- Brings high voltage from bare connecting ribbons to one anode inside an ion pump.
- Datum: y = 0 at the outer face of the anode's strap, z = 0 at the underside of the ribbons.
- Strap: 304L, 1.5 mm thick and 16 mm wide. Its upright face is flat from 40 mm above to 100 mm below z = 0. The joint must be permanent.
- Ribbons: 9 mm wide, one or two layers of 1 mm. M3 x 6 screws with 0.5 mm wave washers hold them, at y = 24.9 and 34.9 mm, driven from above.
- No nut can be held underneath.
- Electrical: +7 kV, milliamps in normal running. The nearest earthed metal stands 21 mm to each side of the centre line.
- Ultra-high vacuum, baked to 400 °C: no trapped air, no burrs.
- 1,200 a year.

The screws decide the thickness. With no access for nuts, the tab itself must hold the thread, and 3 mm gives six turns of M3. Current is tiny, so 304L conducts well enough, and it welds to the strap.

The tab is laser cut 10 mm wide and folded to an L with a 3 mm inside radius. Its foot reaches 38.9 mm from the strap, 4 mm past the outer screw. The 20 mm leg lies against the strap, with about 14 mm of flat for spot welds, and stays within the strap's 16 mm width.

Both holes are tapped right through, so no air is trapped under a screw. With one ribbon, an M3 x 6 screw passes through the tab and shows 1.5 mm below. With two it shows 0.5 mm, so every thread is used.

The edges stand 16 mm from earthed metal. Tumbling takes off burrs, which would sharpen the field or break loose, and could start an arc at 7 kV. The tab is positive, so it is the earthed metal that can emit electrons.

CAD program (CadQuery, mm):

```python
"""Anode tab, drawn upside down: the ribbons lie on its face at z = 0, and the leg points down in the pump.

x = 0 is the free end of the foot; the strap's outer face, y = 0 in the brief, is at x = TAB_L = 38.9.
"""

from math import radians, cos
import cadquery as cq

M3 = 3
CELL_D = 16
COLUMNS = 7
COLUMN_PITCH = CELL_D * cos(radians(30))
SHEET_T = 1.5
ELEMENT_Y = 147
STRAP_Y = ((COLUMNS - 1) * COLUMN_PITCH + CELL_D) / 2 + SHEET_T
TAB_W = 10
TAB_T = 3
TAB_LEG = 20
TAB_END_Y = 57
TAB_HOLES_Y = (61, 71)
TAB_L = ELEMENT_Y - STRAP_Y - TAB_END_Y


def angle(foot, leg, width, t):
    """Strip folded to an L: the foot runs from x = 0, the leg rises at its far end."""
    return (
        cq.Workplane("XZ")
        .moveTo(0, 0)
        .lineTo(foot - 2 * t, 0)
        .tangentArcPoint((foot, 2 * t), relative=False)
        .lineTo(foot, leg)
        .lineTo(foot - t, leg)
        .lineTo(foot - t, 2 * t)
        .tangentArcPoint((foot - 2 * t, t), relative=False)
        .lineTo(0, t)
        .close()
        .extrude(width / 2, both=True)
    )


result = (
    angle(TAB_L, TAB_LEG, TAB_W, TAB_T)
    .copyWorkplane(cq.Workplane("XY", origin=(0, 0, TAB_T)))
    .pushPoints([(y - TAB_END_Y, 0) for y in TAB_HOLES_Y])
    .hole(M3)
)
```
